Wanted: the stub axle for one wheel of a four-wheel sewer crawler. All positions are distances from the crawler's middle plane.

- Two bearings, 12 x 28 x 8, at 27 to 35 and 37 to 45 mm, with a 2 mm spacer between their inner rings.
- Inboard, a sprocket and a gear or sleeve fill 13.5 to 27 mm. Sprocket and gear have 8 mm hexagon bores, and an M4 screw with a washer clamps the row against the bearings.
- Two rubber seals run on a 20 mm diameter, at 49 and 52 mm. They are pushed on over the inboard end with the axle's carrier.
- The wheel hub has a 12 mm hexagon bore from 55 to 62 mm and is held by an M5 screw.
- Torque: 4 N m at most. One wheel may carry the whole crawler, 105 N at up to 73 mm.
- Grit and sewage reach the outer seal.
- 1,200 a year.

Grit at the seals decides the material: 420 stainless, which resists sewage and can be hardened. The 20 mm land is hardened and ground; the rest is turned, with two milled hexagons.

The land runs from 47.7 to 55 mm, under both seals. A taper from 18.2 to 20 mm leads them on without cutting their lips. A 16 mm shoulder at 45 mm stops the outer bearing.

The bearing seat ends at 27.3 mm, just inside the inner bearing, so the sprocket presses on the bearing's ring. Both ends stop 0.3 mm short of their stacks, so each screw clamps parts and not the axle.

One wheel's 105 N acts up to 32 mm outside the outer bearing's middle: 3.4 N m, or 20 MPa in the 12 mm seat. In the 8 mm hexagon, drilled for its M4 thread, 4 N m makes about 44 MPa of shear.

The part in CadQuery (millimetres):

```python
"""Axle."""

from math import cos, hypot, pi
import cadquery as cq

PITCH = {2: 0.4, 2.5: 0.45, 3: 0.5, 4: 0.7, 5: 0.8, 6: 1.0, 8: 1.25}
PLAY = 0.04  # comes off the width across flats of both hexagons
EDGE = 0.3
LEAD = 0.5
AXLE_LAND = 20
INNER_HEX, WHEEL_HEX = 8, 12
STACK_X = 13.5
HUB_SEAT_X = 55
WEB_X = 62
AXLE_ENDS = (STACK_X + 0.3, WEB_X - 0.3)
AXLE_TAPS = (10, 12)
AXLE = [(0, AXLE_ENDS[0]), (4.6, AXLE_ENDS[0], LEAD), (4.6, 27.3), (6, 27.3, EDGE), (6, 45), (8, 45), (8, 45.3), (9.1, 45.3),
        (AXLE_LAND / 2, 47.7), (AXLE_LAND / 2, HUB_SEAT_X, EDGE), (6.9, HUB_SEAT_X), (6.9, AXLE_ENDS[1], LEAD), (0, AXLE_ENDS[1])]


def corners(section):
    """The section's points, with its chamfers worked out."""
    points = []
    for before, here, after in zip(section[-1:] + section, section, section[1:] + section[:1]):
        if len(here) == 2:
            points.append(here)
            continue
        for other in (before, after):
            step = here[2] / hypot(other[0] - here[0], other[1] - here[1])
            points.append((here[0] + (other[0] - here[0]) * step, here[1] + (other[1] - here[1]) * step))
    return points


def drill_depth(size, depth):
    return round(depth + 1.5 * PITCH[size] + 0.05, 2)


def tapped(body, end, size, depth):
    """A blind metric thread in the middle of an end face, with its tapping hole."""
    return (
        body.faces(end).workplane().hole(size, depth)
        .faces(end).workplane().hole(size - PITCH[size], drill_depth(size, depth))
    )


part = cq.Workplane("XZ").polyline(corners(AXLE)).close().revolve(360, (0, 0), (0, 1))

for flats, z0, z1 in ((INNER_HEX, AXLE_ENDS[0], AXLE[2][1]), (WHEEL_HEX, HUB_SEAT_X, AXLE_ENDS[1])):
    part = part.cut(
        cq.Workplane("XY", origin=(0, 0, z0))
        .circle(flats)
        .polygon(6, (flats - PLAY) / cos(pi / 6))
        .extrude(z1 - z0)
    )

part = tapped(part, "<Z", 4, AXLE_TAPS[0])
part = tapped(part, ">Z", 5, AXLE_TAPS[1])

result = part
```
